- Drives the turntable of a parcel robot from a small gear motor.
- Mates with an acetal ring gear: module 1.5, 112 teeth, 20 degree pressure angle. The centres are 99 mm apart.
- Datum: the top of the deck under the pinion. The ring's teeth span 5 to 17 mm above it.
- The turntable passes over the pinion at 17 mm.
- Motor shaft: 8 mm across, with a flat 3 mm from its axis. It ends 12 mm above the deck.
- Torque at the turntable: 8 N m rated, 16 N m peak, both ways, up to 110 degrees/s.
- No lubrication, because of paper dust.
- It must come off the shaft with a hand tool.
- Yearly need: 600.

The centre distance fixes the tooth count: 2 x 99 / 1.5 - 112 = 20 teeth, with a pitch circle of 30 mm.

Steel C45 against acetal is a pair that runs dry. The small gear turns 5.6 times as often as the ring, so it gets the harder material. Blackening protects it indoors.

At peak the teeth carry 16 / 0.084 = 190 N. On a face of 8.5 mm that bends them with about 190 / (8.5 x 1.5 x 0.32) = 47 MPa, which is little for this steel.

Below the teeth is a plain hub, 20 mm across and 7 mm long. It is smaller than the tooth roots, so the hob runs out freely, and it passes the ring's tips with 3.5 mm to spare. An M4 set screw in the hub bears on the shaft's flat and comes loose with a hex key.

The whole is 15.5 mm high. Set 0.5 mm above the deck, it ends 1 mm below the turntable. The teeth are thinned by 0.12 mm for play.

The part in CadQuery (millimetres):

```python
"""Pinion."""

import math
import cadquery as cq

LEAD_IN = 0.5
MODULE = 1.5
PINION_TEETH = 20
BACKLASH = 0.12
PINION_HUB = (20, 7)
PINION_FACE = 8.5
TURN_SHAFT = 8


def toothed(plane, teeth):
    """Involute spur gear outline, 20 degrees, with a tooth on +x."""
    pitch = MODULE * teeth / 2
    base, root, tip = pitch * math.cos(math.radians(20)), pitch - 1.25 * MODULE, pitch + MODULE
    involute = lambda r: math.tan(a := math.acos(min(base / r, 1))) - a
    half = lambda r: (math.pi * MODULE / 2 - BACKLASH) / (2 * pitch) + involute(pitch) - involute(r)
    foot = max(base, root + 0.3 * MODULE)
    step = 2 * math.pi / teeth
    heel = half(foot) + 0.2 * MODULE / root
    outline = plane.moveTo(root * math.cos(heel), -root * math.sin(heel))
    for k in range(teeth):
        at = lambda r, a: (r * math.cos(k * step + a), r * math.sin(k * step + a))
        outline = (
            outline.lineTo(*at(foot, -half(foot)))
            .threePointArc(at(pitch, -half(pitch)), at(tip, -half(tip)))
            .threePointArc(at(tip, 0), at(tip, half(tip)))
            .threePointArc(at(pitch, half(pitch)), at(foot, half(foot)))
            .lineTo(*at(root, heel))
            .lineTo(*at(root, step - heel))
        )
    return outline.close()


hub = cq.Workplane("XY").circle(PINION_HUB[0] / 2).extrude(PINION_HUB[1])
gear = toothed(cq.Workplane("XY", origin=(0, 0, PINION_HUB[1])), PINION_TEETH).extrude(PINION_FACE)
# set screw, on the shaft's flat
set_screw = cq.Workplane("YZ", origin=(0, 0, PINION_HUB[1] / 2)).circle(4 / 2).extrude(PINION_HUB[0] / 2)

result = (
    hub.union(gear)
    .faces("<Z")
    .workplane(origin=(0, 0, 0))
    .hole(TURN_SHAFT)
    .faces("<Z")
    .edges(cq.selectors.RadiusNthSelector(0))
    .chamfer(LEAD_IN)
    .cut(set_screw)
)
```
